Under the hood of a driverless truck, a level plate carries the sensor pole and a handrail. A pair of these brackets, 128 mm apart, holds that plate off the upright bulkhead. From the bulkhead's front face and the plate's underside: the plate reaches from 31 to 142 mm forward, and the bulkhead ends 29 mm below it. A sloping hood sheet passes over the corner, from 7 mm above the datum at 22 mm forward down to 19 mm below it at the bulkhead. The top edge of an electrical plate lies 105 mm below. When people push the truck, the pair takes 600 N fore and aft at 140 mm above the datum, and 500 N down at 42 mm forward. That makes 300 brackets a year.

Each bracket is a flat web, laser-cut from 8 mm S235, with one edge welded to the plate and one to the bulkhead. It holds the plate over 99 mm, from its rear edge to 130 mm forward.

The upper rear corner is cut off at the hood's slope and stays about 11 mm clear of the sheet. The weld on the bulkhead therefore starts 37 mm below the plate and runs down to 98 mm, which leaves 7 mm above the electrical plate.

That 61 mm edge is the weakest place. The push gives 600 N × 207 mm and the weight 500 N × 42 mm, together 145 N m, or 73 N m for each bracket. Divided by 8 × 61²/6 = 4,960 mm³, that is 15 MPa, so ordinary mild steel is ample. The lower edge slants up to a 15 mm tip, since the load fades towards the front.

The model, in build123d:

```python
"""Head bracket, drawn flat: x runs rearward and y up. The bulkhead's front face is at x = 354, the plate's underside at y = 1320."""

import math
from build123d import *

BODY_DEPTH = 360
SHEET = 2  # covers, bent on a radius of one thickness
TOP_Z = 1330
WALL_T = 6
WALL_TOP = 1291
WALL_X = BODY_DEPTH - WALL_T
HEAD_T, HEAD_X0, HEAD_X1 = 8, 212, 323  # plate under pole and handrail
HEAD_Z = TOP_Z - SHEET - HEAD_T
HEAD_BRACKET_Z = 1222


def shape(*corners):
    """A face through corners (x, y) or (x, y, radius)."""
    edges, ends = [], []
    for before, here, after in zip(corners[-1:] + corners[:-1], corners, corners[1:] + corners[:1]):
        p = Vector(*here[:2])
        a, b = (Vector(*before[:2]) - p).normalized(), (Vector(*after[:2]) - p).normalized()
        radius, half = here[2] if len(here) > 2 else 0, math.radians(a.get_angle(b)) / 2
        ends.append((p + a * (radius / math.tan(half)), p + b * (radius / math.tan(half))))
        if radius:
            edges.append(Edge.make_three_point_arc(ends[-1][0], p + (a + b).normalized() * (radius / math.sin(half) - radius), ends[-1][1]))
    edges += [Edge.make_line(p[1], q[0]) for p, q in zip(ends, ends[1:] + ends[:1]) if (p[1] - q[0]).length > 1e-6]
    face = Face(Wire(edges))
    return face if face.normal_at().Z > 0 else -face


def raised(face, z0, z1, on=Plane.XY, mode=Mode.ADD):
    extrude(on.offset(z0) * face, z1 - z0, dir=on.z_dir, mode=mode)


with BuildPart() as bracket:
    raised(shape((WALL_X, HEAD_BRACKET_Z), (WALL_X, WALL_TOP - 8), (HEAD_X1, HEAD_Z), (HEAD_X0 + 12, HEAD_Z), (HEAD_X0 + 12, HEAD_Z - 15, 5), (WALL_X - 15, HEAD_BRACKET_Z, 5)), 0, HEAD_T)

result = bracket.part
```
